- Small free-running wheel in the swivelling fork that supports the front of a robot vacuum.
- Datum: middle of the wheel's axle, 10 mm above the floor.
- Axle: a plain stainless pin, 3 mm in diameter.
- Fork: cheeks 10.4 mm apart at the roof and 10.6 mm at the axle; roof 11.1 mm above the axle; nearest edge ahead 10.6 mm away.
- Load about 12 N. At 0.29 m/s the wheel turns at some 280 rpm, and the fork often twists it on the spot.
- Dust, hair and damp; no lubrication. Users take it out to clean it.
- 100,000 a year, one per robot.

It runs dry on a steel pin, so I choose acetal, which slides well, wears slowly and takes up little water.

- The radius is 10 mm, as the axle's height asks. The tread is crowned, 1 mm lower at its edges, so it touches the floor in a narrow band and turns easily when the fork swivels.
- The hub is 10 mm long and leaves 0.3 mm to each cheek; the tread's edges, as far apart, leave 0.2 mm at their top. Over 3 x 10 mm of pin the load would be only 0.4 MPa, but the bore's taper puts it at first on a short stretch in the middle: over 1 mm it is 4 MPa. Acetal bears that, and wears there until more of the length carries.
- The bore is 3.25 mm in the middle and opens slightly to both ends, so it draws from both halves of the mould.
- Between hub and tread a 2 mm web replaces solid plastic. This avoids sink marks and a wheel out of round.
- The mould parts at the crown.

The model, in CadQuery:

```python
"""Caster wheel, about the middle of its axle, which lies along z."""

import cadquery as cq

PLAY = 0.25  # running clearance on a diameter
CASTER_R = 10
CASTER_W = 10
CASTER_PIN = (3, 14)

half, bore = CASTER_W / 2, (CASTER_PIN[0] + PLAY) / 2
upper = [(7.6, half), (7.4, 1), (3.6, 1), (3.4, half), (bore + 0.06, half)]
wheel = (
    cq.Workplane("XZ")
    .moveTo(CASTER_R - 1, -half)
    .threePointArc((CASTER_R, 0), (CASTER_R - 1, half))
    .polyline([*upper, (bore, 0), *[(r, -z) for r, z in upper[::-1]]], includeCurrent=True)
    .close()
    .revolve(360, (0, 0, 0), (0, 1, 0))
)

result = wheel
```
